This part carries the output shaft of a sealed track drive, joins gearbox and motor can to the track plate, and keeps out the sea at 15 bar. Distances run along the shaft from the belt's middle, outboard positive (mm).

- Track plate: −61 to −53, hole 60.4, six M6 on a 102 circle.
- Sprocket: web starts at −16, and turns.
- Shaft: two 6005 bearings (25 × 47 × 12) at −48 to −36 and −93 to −81; two seals 25 × 40 × 7 between −34 and −20.
- Gearbox: face at −98, four M5 on a 70 circle; its 47 pilot enters by 5.
- Can: starts at −73, 92 outside, bore 84, mouth 85.5 for the first 8.7; three M4 radial screws at −79.
- Belt pull at the sprocket: 1030 N at most.
- 60 a year.

Bearings, seals, gearbox and can all have to share one axis, so this is one turned piece of 6061-T6, anodised against the sea.

Both bearings sit in a single 47 mm bore, cut from the gearbox side in one pass. The outer one stops on a 2 mm shoulder, and the gearbox's pilot holds the other. The seals have their own 40 mm bore from the outboard end.

A 60 mm snout passes through the track plate to −19, which leaves 3 mm to the turning sprocket. It brings the first bearing within 42 mm of the belt's middle. At peak pull that bearing carries 1030 × 87 / 45 = 2.0 kN.

The flange is 116 mm across and 12 mm thick, tapped M6 for the track plate's screws. Behind it a spigot with two O-ring grooves enters the can. The M4 threads lie in a wider step outside the O-rings, so the screws don't open a leak and the rings don't scrape over the can's screw holes.

CAD program (build123d, mm):

```python
"""Drive nose. Seats for two 6005 bearings, 47 H7, and two lip seals, 40 H8."""

import math
from build123d import *

UP = (0, 0, 1)
DOWN = (0, 0, -1)
PITCH = {3: 0.5, 4: 0.7, 5: 0.8, 6: 1, 8: 1.25, 10: 1.5}


def polar(r, angle):
    return r * math.cos(math.radians(angle)), r * math.sin(math.radians(angle))


def circle_of(r, count, start=0):
    return [polar(r, start + 360 * k / count) for k in range(count)]


def tapped(at, along, size, depth, pitch=None, through=False):
    """A tapped hole: blind ones are drilled three pitches deeper, through ones run out."""
    lead = pitch or PITCH[size]
    depth += 3 * lead if through else 0
    hole = dict(at=tuple(at), along=tuple(along), d=round((size - lead) * 20) / 20, depth=round(depth + 3 * lead, 1), tap=size, tap_depth=round(depth, 1))
    return {**hole, "pitch": pitch} if pitch else hole


def radial(r, angle, z):
    """The mouth and the way of a hole that points at the axis."""
    return (*polar(r, angle), z), (*polar(-1, angle), 0)


TRACK_GAP = 53
INNER_T = 8
NOSE_FACE, NOSE_PILOT_D, NOSE_BOLTS = -TRACK_GAP - INNER_T, 60, circle_of(51, 6)
CAN_BORE = 84
CAN_START = -73
SPIGOT = 25
CAN_SCREW_Z, CAN_SCREW_ANGLES, CAN_RINGS, CAN_CORD = 6, (30, 150, 270), (13, 19), 2.5
CAN_MOUTH_D = 85.5
CAN_STEP = 8.5
GEAR_FACE = CAN_START - SPIGOT
GEAR_BOLT_R = 35
DRIVE_BEARING_ZS = (-48, -93)
DRIVE_SEAL_ZS = (-34, -27)


def outline(points, plane=Plane.XY, r=0):
    """A polygon. A third number, or r, rounds a corner."""
    with BuildSketch() as shape:
        Polygon(*[p[:2] for p in points], align=None)
        for p in points:
            if radius := (p[2] if len(p) > 2 else r):
                fillet(shape.vertices().sort_by_distance((*p[:2], 0))[0], radius)
    return plane * shape.sketch


def corners(profile):
    """A half section (r, z) with its chamfers drawn: a third number chamfers a corner."""
    points = []
    for k, p in enumerate(profile):
        for q in (profile[k - 1], profile[(k + 1) % len(profile)]) if len(p) > 2 else (None,):
            share = p[2] / math.dist(p[:2], q[:2]) if q else 0
            points.append((p[0] + (q[0] - p[0]) * share, p[1] + (q[1] - p[1]) * share) if q else p)
    return points


def half_section(profile):
    return outline(corners(profile), Plane.XZ)


def groove(r, floor, z0, z1):
    return [(r, z0), (floor, z0), (floor, z1), (r, z1)]


def ring_grooves(bore, cord, zs):
    """O-ring grooves on a spigot, for 20% of squeeze."""
    return [p for z in sorted(zs) for p in groove(bore / 2 - 0.05, bore / 2 - 0.8 * cord, z - 0.66 * cord, z + 0.66 * cord)]


def drilling(holes):
    """The room that drills, taps and countersinks leave."""
    rooms = []
    for h in holes:
        r = h["d"] / 2
        wall = [(r, 0)]
        if "tap" in h:
            wall = [(h["tap"] / 2, 0), (h["tap"] / 2, h["tap_depth"]), (r, h["tap_depth"])]
        elif "countersink" in h:
            wall = [(h["countersink"] / 2, 0), (r, h["countersink"] / 2 - r)]
        with BuildPart() as room:
            revolve(half_section([(0, 0), *wall, (r, h["depth"]), (0, h["depth"] + 0.6 * r)]), Axis.Z)
        rooms.append(Plane(h["at"], z_dir=h["along"]) * room.part.solid())
    return rooms


CAN_STEP_R = CAN_MOUTH_D / 2 - 0.05


def can_screw_holes(z):
    return [tapped(*radial(CAN_STEP_R, a, z), 4, 8.2) for a in CAN_SCREW_ANGLES]


DRIVE_NOSE = [(23.5, GEAR_FACE, 0.5), (CAN_BORE / 2 - 0.05, GEAR_FACE, 1), *ring_grooves(CAN_BORE, CAN_CORD, [CAN_START - z for z in CAN_RINGS]), (CAN_BORE / 2 - 0.05, CAN_START - CAN_STEP),
              (CAN_STEP_R, CAN_START - CAN_STEP, 0.3), (CAN_STEP_R, CAN_START), (58, CAN_START, 0.5), (58, NOSE_FACE, 0.5), (NOSE_PILOT_D / 2, NOSE_FACE), (NOSE_PILOT_D / 2, -19, 1), (20, -19, 1), (20, DRIVE_SEAL_ZS[0]), (19, DRIVE_SEAL_ZS[0]), (19, DRIVE_BEARING_ZS[0] + 12), (23.5, DRIVE_BEARING_ZS[0] + 12)]
DRIVE_NOSE_HOLES = [*[tapped((*p, NOSE_FACE), DOWN, 6, NOSE_FACE - CAN_START, through=True) for p in NOSE_BOLTS], *[tapped((*p, GEAR_FACE), UP, 5, 10) for p in circle_of(GEAR_BOLT_R, 4)], *can_screw_holes(CAN_START - CAN_SCREW_Z)]
profile = DRIVE_NOSE
holes = DRIVE_NOSE_HOLES

with BuildPart() as piece:
    revolve(half_section(profile), Axis.Z)
    if holes:
        add(drilling(holes), mode=Mode.SUBTRACT)

result = piece.part
```
